- Closes the rear of a robot's elbow and gives its cables room to loop; it comes off for service.
- Measured from the elbow's axis (y back, z up), the housing's rear face is at y = 52. It is 104 mm wide and runs from z = −67 to 85.5.
- Four M4 threads there, on 90 × 138 mm about the face's centre. The gasket is 0.8 mm thick when squeezed.
- The cable loop stands 26 mm out of that face.
- The elbow swings inside a fork, so everything must stay within 125 mm of the axis.
- No load except knocks and one leak test at 0.1 bar. Metal dust and coolant spray, IP65.
- Quantity: 600 a year.

The cable loop needs 26 mm of depth; the cap gives 29 mm inside and stands 33 mm off the housing. A plain box that deep would put its top corner at √(85² + 85.5²) = 121 mm from the axis, barely inside the limit. All four sides therefore slope at 24° and the edges are rounded R10, which brings the farthest corner to about 109 mm. The slope also lets the pattern leave the sand easily. Only the four corner bosses stand out from it, for about 15 mm inside the cap. Straight sides would drag on the sand there, so the bosses have 2° of draft and widen by 1 mm toward the end wall.

It is sand cast in A356 and left as cast, because 0.1 bar on the opening is only about 160 N over four screws. The end wall is 4 mm, the sides slightly more. The metal is fed through the rim, which is then faced for the gasket.

Corner bosses put 4.5 mm under each M4 head, in 8 mm recesses open to the rear, so a straight key reaches them. Paint finishes it.

CAD program (build123d, mm):

```python
"""Elbow cap."""

import math
from collections import namedtuple
from functools import cache
from build123d import *

def corners(width, height, about=(0, 0)):
    return [(about[0] + i * width / 2, about[1] + j * height / 2) for i, j in ((-1, -1), (1, -1), (1, 1), (-1, 1))]


ELBOW_RISE = 35  # from the elbow's axis up to the forearm's
LEAD_IN = 0.5  # chamfer on seats and spigots
GASKET = 0.8
CENTRE = ((0, 0),)
G_EIGHTH, G_QUARTER = 9.7, 13.2  # ISO 228 pipe threads
PITCH = {3: 0.5, 4: 0.7, 5: 0.8, 6: 1, 8: 1.25, 10: 1.5, 12: 1, G_EIGHTH: 0.907, G_QUARTER: 1.337}  # M12 has the fine pitch
CLEAR = {3: 3.4, 4: 4.5, 5: 5.5, 6: 6.6, 8: 9}
SUNK_HEAD = 6.72  # ISO 10642 M3
LIMB_HALF = 52
LIMB_HEIGHT = 101
LIMB_EDGE = 8
LIMB_TOP = ELBOW_RISE + LIMB_HEIGHT / 2
ELBOW_BACK = 52
ELBOW_BELLY = -67
ELBOW_CAP = 33
ELBOW_MID = (LIMB_TOP + ELBOW_BELLY) / 2
ELBOW_CAP_SCREWS = corners(90, 138, (0, ELBOW_MID))
AXES = {"X": Vector(1, 0, 0), "Y": Vector(0, 1, 0), "Z": Vector(0, 0, 1)}


def across(axis, at):
    """The sketch plane across an axis. Its coordinates are y, z across X; x, z across Y; x, y across Z."""
    return {"X": Plane.YZ.offset(at), "Y": Plane.XZ.offset(-at), "Z": Plane.XY.offset(at)}[axis]


def spot(way, at, point=(0, 0), turn=0):
    """A place on such a plane, with its z along a way such as "-X"."""
    plane = across(way[1], at)
    return Plane(plane.from_local_coords(point), plane.x_dir, AXES[way[1]] * int(way[0] + "1")).location * Rot(0, 0, turn)


def closed(bends):
    """The face inside a run of arcs (start, middle, end) that straight lines join."""
    edges = []
    for (start, middle, end), (onward, _, _) in zip(bends, bends[1:] + bends[:1]):
        if (end - start).length > 1e-6:
            edges.append(Edge.make_three_point_arc(start, middle, end))
        if (onward - end).length > 1e-6:
            edges.append(Edge.make_line(end, onward))
    face = Face(Wire(edges))
    return face if face.normal_at().Z > 0 else -face


def outline(points):
    """A polygon; a third number rounds that corner."""
    bends = []
    for before, (u, v, *radius), after in zip(points[-1:] + points[:-1], points, points[1:] + points[:1]):
        here, r = Vector(u, v), sum(radius)
        a, b = (Vector(before[:2]) - here).normalized(), (Vector(after[:2]) - here).normalized()
        half = math.radians(a.get_angle(b)) / 2
        bends.append((here + a * r / math.tan(half), here + (a + b).normalized() * (r / math.sin(half) - r), here + b * r / math.tan(half)) if r else (here,) * 3)
    return closed(bends)


def oblong(width, height, radius=0, about=(0, 0)):
    return outline([(*p, radius) for p in corners(width, height, about)])


def pad(sketch, axis, start, end, taper=0, edge=0, mode=Mode.ADD):
    """A sketch extruded along an axis from start to end, with draft, and with the edges of its end rounded."""
    face, way = across(axis, start) * sketch.faces()[0], AXES[axis] * (end - start)
    face = face if face.normal_at().dot(way) > 0 else -face
    solid = Solid.extrude(face, way)
    if taper:
        solid = solid.draft([f for f in solid.faces() if abs(f.normal_at().dot(AXES[axis])) < 0.5], Plane(face), taper)
    if edge:
        solid = solid.fillet(edge, solid.faces().sort_by(Axis((0, 0, 0), way))[-1].edges())
    add(solid, mode=mode)


Cut = namedtuple("Cut", "kind note axis top floor d points", defaults=(CENTRE,))
RUN_OUT = 2.5  # pitches that a tap drill goes past the thread


def cut_way(cut):
    return ("+" if cut.top > cut.floor else "-") + cut.axis


def holes(cut):
    """One line of a hole table."""
    if cut.kind == "pocket":
        add(Solid.extrude(across(cut.axis, cut.top) * outline(cut.points), AXES[cut.axis] * (cut.floor - cut.top)), mode=Mode.SUBTRACT)
        return
    r, depth = cut.d / 2, abs(cut.top - cut.floor)
    wall = [(r, 0), (r, -depth)]
    if cut.kind == "seat":
        wall = [(r + LEAD_IN, 0), (r, -LEAD_IN), (r, -depth)]
    if cut.kind == "bell":
        wall = [(r + depth, 0), (r, -depth)]
    if cut.kind == "sink":
        wall = [(SUNK_HEAD / 2, 0), (r, r - SUNK_HEAD / 2), (r, -depth)]
    if cut.kind == "tap":
        core = round(cut.d - PITCH[cut.d], 1) / 2
        wall += [(core, -depth), (core, -depth - RUN_OUT * PITCH[cut.d])]
    tool = Solid.revolve(Plane.XZ * outline([(0, 0), *wall, (0, wall[-1][1])]), 360, Axis.Z)
    for point in cut.points:
        add(spot(cut_way(cut), cut.top, point, 20) * tool, mode=Mode.SUBTRACT)


ELBOW_CAP_SEAT = ELBOW_BACK + GASKET + 4.5
ELBOW_CAP_CUTS = [
    Cut("recess", "screw heads", "Y", ELBOW_BACK + ELBOW_CAP, ELBOW_CAP_SEAT, 8, ELBOW_CAP_SCREWS),
    Cut("drill", "screws", "Y", ELBOW_CAP_SEAT, ELBOW_BACK, CLEAR[4], ELBOW_CAP_SCREWS),
]


@cache
def elbow_cap_skin():
    with BuildPart() as skin:
        pad(oblong(2 * LIMB_HALF, LIMB_TOP - ELBOW_BELLY, 0, (0, ELBOW_MID)), "Y", ELBOW_BACK + GASKET, ELBOW_BACK + ELBOW_CAP, 24)
        fillet(skin.edges().filter_by_position(Axis.Y, ELBOW_BACK + 2, ELBOW_BACK + ELBOW_CAP + 1), LIMB_EDGE + 2)
    return skin.part


@cache
def elbow_cap_room():
    with BuildPart() as room:
        pad(oblong(2 * LIMB_HALF - 6, LIMB_TOP - ELBOW_BELLY - 6, 0, (0, ELBOW_MID)), "Y", ELBOW_BACK - 3, ELBOW_BACK + ELBOW_CAP - 4, 24)
        fillet(room.edges().filter_by_position(Axis.Y, ELBOW_BACK, ELBOW_BACK + ELBOW_CAP), LIMB_EDGE - 2)
        boss = Solid.make_cone(7.5, 7.5 + ELBOW_CAP * math.tan(math.radians(2)), ELBOW_CAP)  # its draft widens it toward the end wall
        for point in ELBOW_CAP_SCREWS:
            add(spot("+Y", ELBOW_BACK, point) * boss, mode=Mode.SUBTRACT)
    return room.part


skin = elbow_cap_skin()
room = elbow_cap_room()
cuts = ELBOW_CAP_CUTS

with BuildPart() as piece:
    add(skin)
    add(room, mode=Mode.SUBTRACT)
    for cut in cuts:
        holes(cut)

result = piece.part
```
